A fire nozzle screws on a neck and must stop with its camera housing exactly on top, wherever the thread happens to be. Design the piece that then keeps it from turning.

- The neck has an M64 x 1.5 thread, of which 12 mm stay free behind the nozzle.
- The nozzle's rear face is flat, 64 to 72 across.
- The camera housing weighs about 1 kg and stands 72 off the axis. Shocks of 5 g twist the nozzle with 3.5 N m.
- Another part seals the water.
- Fitters set it with a hand tool, and release it for repair.
- The neck is aluminium, in constant spray.
- One per robot, 100 a year.

A lock ring suits a joint that may stop at any angle: it follows the nozzle along the thread and jams against its rear face. It is 7 mm long on the 12 of free thread, so it can back off 5 while the nozzle is turned to its place.

Friction must hold 3.5 N m. At a radius of 34 mm and a friction of 0.15, that takes about 700 N of clamping, which a spanner gives easily on four turns of thread.

I turn it from 6061 tube, since the neck is aluminium too and a ring from bar would be mostly chips. The model draws the bore plain at 64, the thread's outside diameter; it must be turned to the core size, 62.4, and then threaded M64 x 1.5, for a ring bored to 64 would slide over the neck. The outside is 76, so it covers the nozzle's 72 face. Three holes, 4 across and 3 deep, take a pin spanner. The first millimetre of the bore is opened to 64.4 so that the thread starts cleanly.

The model, in CadQuery:

```python
"""Neck ring."""

import cadquery as cq

NECK_RING_L = 7
OUTSIDE_D = 76
BORE_D = 64
RELIEF_D, RELIEF_L = 64.4, 1
EDGE = 0.5
RELIEF_EDGE = RELIEF_L / 3
HOLE_D, HOLE_DEPTH = 4, 3

# Half the section of the turned piece, on the XZ plane.
section = [
    (RELIEF_D / 2 + RELIEF_EDGE, 0),
    (OUTSIDE_D / 2 - EDGE, 0),
    (OUTSIDE_D / 2, EDGE),
    (OUTSIDE_D / 2, NECK_RING_L - EDGE),
    (OUTSIDE_D / 2 - EDGE, NECK_RING_L),
    (BORE_D / 2 + EDGE, NECK_RING_L),
    (BORE_D / 2, NECK_RING_L - EDGE),
    (BORE_D / 2, RELIEF_L),
    (RELIEF_D / 2, RELIEF_L),
    (RELIEF_D / 2, RELIEF_EDGE),
]
ring = cq.Workplane("XZ").polyline(section).close().revolve(360, (0, 0, 0), (0, 1, 0))

# for a pin spanner
hole = (
    cq.Workplane("YZ", origin=(OUTSIDE_D / 2 - HOLE_DEPTH, 0, NECK_RING_L / 2))
    .circle(HOLE_D / 2)
    .extrude(HOLE_DEPTH + 0.5)
)
for angle in (30, 150, 270):
    ring = ring.cut(hole.rotate((0, 0, 0), (0, 0, 1), angle))

result = ring
```
